This is the open container of a steel lunch box, 100,000 a year. It holds at least 750 ml, weighs at most 185 g and stands no more than 60 mm high. Taking the rim's crest as datum, a lid skirt measuring 156.8 x 118.8 mm inside, with 33.4 mm corners, slips over the rim. The rim presses up into a silicone lip whose tip runs on a 152.3 x 114.3 mm loop, and must meet it just outside that line, with about 0.25 N/mm.

A 17 x 20 mm clip bracket is welded to the middle of each short end, centred 13.7 mm below the crest, and pulls with up to 130 N, upward and leaning inward. Inside, a sliding divider needs smooth parallel long walls 113 mm apart, pushes on each with 23 N, and stands on an 80 mm wide foot. Hot food, freezer and dishwasher.

Food and dishwasher call for 304 stainless without seams, so I deep draw it from one blank, trim it, curl the rim and polish. The sheet is 0.5 mm: about 41,700 mm² of it weighs 165 g, while 0.6 mm would weigh 198 g and break the limit.

The walls are 152 x 114 mm outside, which gives the divider its 113 mm. Height is 52.5 mm for 833 ml. Corners of R31 keep the draw shallow, at 1.7 corner radii, and the R8 bottom edge draws and cleans easily.

The rim curls outward through 300 degrees into a 2.5 mm bead. It measures 156 x 118 mm, leaving the skirt 0.4 mm a side, and its crest runs 0.6 mm outside the lip's tip. It also stiffens the mouth against the wings and clips. A floor panel raised 0.8 mm, starting 16 mm in from the walls, stiffens the base and leaves a ring to stand on.

The part in FreeCAD (millimetres):

```python
"""Body, standing on z = 0 and centred in plan; the rim's crest, the brief's datum, is at z = HEIGHT."""

import math

import FreeCAD as App
import Part
from FreeCAD import Vector

SHEET = 0.5
LENGTH, WIDTH, HEIGHT = 152, 114, 52.5
CORNER_R, BOTTOM_R = 31, 8
ROLL_D, ROLL_ANGLE = 2.5, 300  # the rim's outward curl
FLOOR_INSET, FLOOR_RISE, FLOOR_FLANK, FLOOR_BLEND = 16, 0.8, 65, 3  # raised panel that stiffens the floor

Z_AXIS = Vector(0, 0, 1)


def sheet_side(start, bends):
    """One side of the sheet: arcs (x, z, radius, first angle, last angle) joined by straight lines."""
    edges = []
    for x, z, radius, first, last in bends:

        def at(angle):
            a = math.radians(angle)
            return Vector(x + radius * math.cos(a), 0, z + radius * math.sin(a))

        edges.append(Part.LineSegment(start, at(first)).toShape())
        edges.append(Part.Arc(at(first), at((first + last) / 2), at(last)).toShape())
        start = at(last)
    return edges, start


def body_section():
    """The sheet from a corner's axis, at x = 0, out to the end of the curl."""
    foot = CORNER_R - FLOOR_INSET
    crown = foot - FLOOR_RISE * math.tan(math.radians(FLOOR_FLANK))
    tangent = FLOOR_BLEND * math.tan(math.radians(90 - FLOOR_FLANK) / 2)
    outer = ROLL_D / 2
    inner = outer - SHEET
    bottom_x = CORNER_R - BOTTOM_R
    roll_x, roll_z = CORNER_R - SHEET + outer, HEIGHT - outer

    outside, outside_end = sheet_side(
        Vector(0, 0, FLOOR_RISE),
        [
            (crown - tangent, FLOOR_RISE - FLOOR_BLEND, FLOOR_BLEND, 90, FLOOR_FLANK),
            (foot + tangent, FLOOR_BLEND, FLOOR_BLEND, 180 + FLOOR_FLANK, 270),
            (bottom_x, BOTTOM_R, BOTTOM_R, 270, 360),
            (roll_x, roll_z, inner, 180, 180 - ROLL_ANGLE),
        ],
    )
    inside, inside_end = sheet_side(
        Vector(0, 0, FLOOR_RISE + SHEET),
        [
            (crown - tangent, FLOOR_RISE - FLOOR_BLEND, FLOOR_BLEND + SHEET, 90, FLOOR_FLANK),
            (foot + tangent, FLOOR_BLEND, FLOOR_BLEND - SHEET, 180 + FLOOR_FLANK, 270),
            (bottom_x, BOTTOM_R, BOTTOM_R - SHEET, 270, 360),
            (roll_x, roll_z, outer, 180, 180 - ROLL_ANGLE),
        ],
    )
    roll_end = Part.LineSegment(outside_end, inside_end).toShape()
    axis_edge = Part.LineSegment(Vector(0, 0, FLOOR_RISE + SHEET), Vector(0, 0, FLOOR_RISE)).toShape()
    return Part.Face(Part.Wire(outside + [roll_end] + inside[::-1] + [axis_edge]))


section = body_section()
x, y = LENGTH / 2 - CORNER_R, WIDTH / 2 - CORNER_R  # corner axes

# middle of the floor, then each corner with the straight wall that leads up to it
pieces = [Part.makeBox(2 * x, 2 * y, SHEET, Vector(-x, -y, FLOOR_RISE))]
for cx, cy, turn, run in ((x, y, 0, 2 * y), (-x, y, 90, 2 * x), (-x, -y, 180, 2 * y), (x, -y, 270, 2 * x)):
    corner = section.revolve(Vector(0, 0, 0), Z_AXIS, 90)
    wall = section.extrude(Vector(0, -run, 0))
    for piece in (corner, wall):
        piece.Placement = App.Placement(Vector(cx, cy, 0), App.Rotation(Z_AXIS, turn))
        pieces.append(piece)

result = pieces[0].multiFuse(pieces[1:]).removeSplitter()
Part.show(result)
```
